Battery packs of several makes have to sit without rattling in one robot's cradle. The usual pack is 24 × 105 mm and weighs 175 g, the largest is 27 × 108 mm, and all edges are rounded by 2 mm. The cradle is 29 × 110 mm inside. Its long walls and its rear end rise 14 mm from the floor, and their top 1.2 mm is chamfered; the front end is the hull's own wall, which is higher and has no chamfer. The pack's underside is held 4.5 mm above the floor, and straps hold it down, so this piece only has to fill the gap at the sides: two on each long wall and one at each end, which makes 300 a year. The pack is pushed in from above and pulled out at every charge, and the robot bumps about at up to three times gravity.

The gap is 2.5 mm a side with the usual pack and 1 mm with the largest. A pad of 3 mm foam is squeezed by 0.5 mm in the one case and 2 mm in the other, so a new pad is never loose. Nor is it ever solid: less than a fifth of a soft foam is solid matter, 0.6 mm of the 3, and 1 mm is left. But foam that is squeezed for weeks stays thinner: if it keeps a quarter of the 2 mm, the usual pack's 0.5 mm is gone and that pack can rattle. A cradle that goes back from the largest pack to the usual one then needs new pads.

It's 9 mm high. Centred on the 14 mm wall it ends 2.5 mm below the top, clear of the chamfer. The chamfer doesn't shield it, though: the foam stands 3 mm out from the wall, so every pack rubs down over its upper edge, led in only by the pack's own 2 mm rounding. The usual pack can be 1.5 mm off centre before its flat underside lands on the foam. The largest has nothing to spare and can drag a pad down, so it has to be tried on stuck pads before the year's pads are cut. The pack's straight side begins 6.5 mm up, which leaves 5 mm of real contact. Over the 20 mm length that's 100 mm². At three times gravity the pack pushes with 0.175 × 30 = 5.3 N, or 53 kPa on a single end pad.

At 20 mm long the same pad fits the 29 mm end walls and the long ones, so there's one piece to cut and stock. It's laser-cut from self-adhesive sheet with 3 mm corners, which peel less easily than square ones.

The part in build123d (millimetres):

```python
"""Cradle pad."""

from build123d import *

CRADLE_PAD = (20, 9, 3)
ADD = Mode.ADD
X, Y, Z = Vector(1, 0, 0), Vector(0, 1, 0), Vector(0, 0, 1)


def outline(plane, points, radius=0):
    with BuildSketch(plane) as sketch:
        Polygon(*points, align=None)
        if radius:
            fillet(sketch.vertices(), radius)
    return sketch.sketch


def prism(axis, points, span, mode=ADD, radius=0):
    """An outline in (y, z), (x, z) or (x, y), extruded along the third axis."""
    start, end = sorted(span)
    plane, way = {"x": (Plane.YZ.offset(start), X), "y": (Plane.XZ.offset(-start), Y), "z": (Plane.XY.offset(start), Z)}[axis]
    extrude(outline(plane, points, radius), end - start, dir=way, mode=mode)


def oblong(w, h, u=0, v=0):
    return [(u - w / 2, v - h / 2), (u + w / 2, v - h / 2), (u + w / 2, v + h / 2), (u - w / 2, v + h / 2)]


def pad(w, l, thickness):
    with BuildPart() as soft:
        prism("z", oblong(w, l), (0, thickness), radius=3)
    return soft.part


result = pad(*CRADLE_PAD)
```
